An operator cranks a vacuum valve shut with this piece, 15 turns at up to 1.4 N m, and may lean on the end stop with 5 N m. The hand force in normal cranking should stay below 50 N.

Datum is the seat on the outer thrust bearing, with z towards the user. The 10 mm shaft ends at z = 10.8 and has a blind socket in its side, 4.1 across and 2.5 deep, at z = 4.8. A dog-point M6 screw, 16 long, enters it. The bearing is 24 across and stands out of a round housing of 76 diameter, whose face is at z = -3.2. The crank handle ends in an M6 stud, 9 long. A pull of up to 1.5 kN can act along the shaft. Dry laboratory, 20 a year.

Keeping the hand below 50 N at 1.4 N m needs a crank radius of at least 28 mm. I put the handle's M6 hole at 31.3, which gives 45 N, in a disc of 76 mm that lines up with the housing.

The disc is 15 thick. Its back reaches down to 1 mm from the housing, and a 25 mm recess, 2.2 deep, makes room for the bearing. The handle's hole is blind and leaves 2.5 mm at the back.

A radial M6 thread guides the dog-point screw into the shaft. From a radius of 20 outwards the hole widens to 8 for the key, so the screw lies well below the rim. At 5 N m the dog carries 1 kN, or 80 MPa in shear; the 1.5 kN pull makes 120, and both at once 144.

It is turned from 6061 and anodised black, with bore and threads masked.

CAD program (OpenSCAD, mm):

```openscad
// Left knob.

$fn = 180;

EDGE = 0.5;
PLAY = 0.2;  // end play between the outer thrust bearing and the knob's seat
STROKE = 30;
SCREW_D = 10;
CAP_AT = 274;
CAP_T = 10;
NUT_L = 20;
NUT_AT = CAP_AT + CAP_T;
COLLAR_AT = NUT_AT + NUT_L + STROKE;
COLLAR_T = 5;
THRUST_AT = COLLAR_AT + COLLAR_T;
THRUST_D = 24;
THRUST_T = 4;
JOURNAL_AT = THRUST_AT + THRUST_T;
JOURNAL_L = 10;
HUB_AT = JOURNAL_AT + JOURNAL_L + THRUST_T + PLAY;
HUB_D = THRUST_D + 1;
SET_SCREW_AT = 362;
STANDPIPE_END = 354;
KNOB_D = 76;
KNOB_END = 370;
SET_SCREW_ANGLE = 5;
SET_SCREW_R = 20;
KEY_HOLE = 8;
HANDLE_AT = [-31, -4];
HANDLE_THREAD = 9;
HANDLE_HOLE = HANDLE_THREAD + 3.5;

SET_SCREW_HOLE = 6;
HANDLE_D = 6;
MOUTH = 0.3;      // lead-in at the hub end of the bore
END_MOUTH = 2;    // lead-in at the outer end of the bore
eps = 0.01;

back = STANDPIPE_END + 1 - HUB_AT;
end = KNOB_END - HUB_AT;
r = KNOB_D / 2;

// Knob with its hub recess, screw bore and lead-ins.
module body() {
    rotate_extrude()
        polygon([
            [SCREW_D / 2 + MOUTH, 0],
            [HUB_D / 2, 0],
            [HUB_D / 2, back],
            [r - EDGE, back],
            [r, back + EDGE],
            [r, end - 1],
            [r - 1, end],
            [SCREW_D / 2 + END_MOUTH, end],
            [SCREW_D / 2, end - END_MOUTH],
            [SCREW_D / 2, MOUTH]
        ]);
}

// Radial set screw hole, wider outside for the key.
module set_screw_hole() {
    translate([0, 0, SET_SCREW_AT - HUB_AT])
        rotate([0, 90, SET_SCREW_ANGLE]) {
            cylinder(d = SET_SCREW_HOLE, h = r + eps);
            translate([0, 0, SET_SCREW_R])
                cylinder(d = KEY_HOLE, h = r - SET_SCREW_R + 2 * eps);
        }
}

module handle_hole() {
    translate([HANDLE_AT[0], HANDLE_AT[1], end - HANDLE_HOLE])
        cylinder(d = HANDLE_D, h = HANDLE_HOLE + eps);
}

difference() {
    body();
    handle_hole();
    set_screw_hole();
}
```
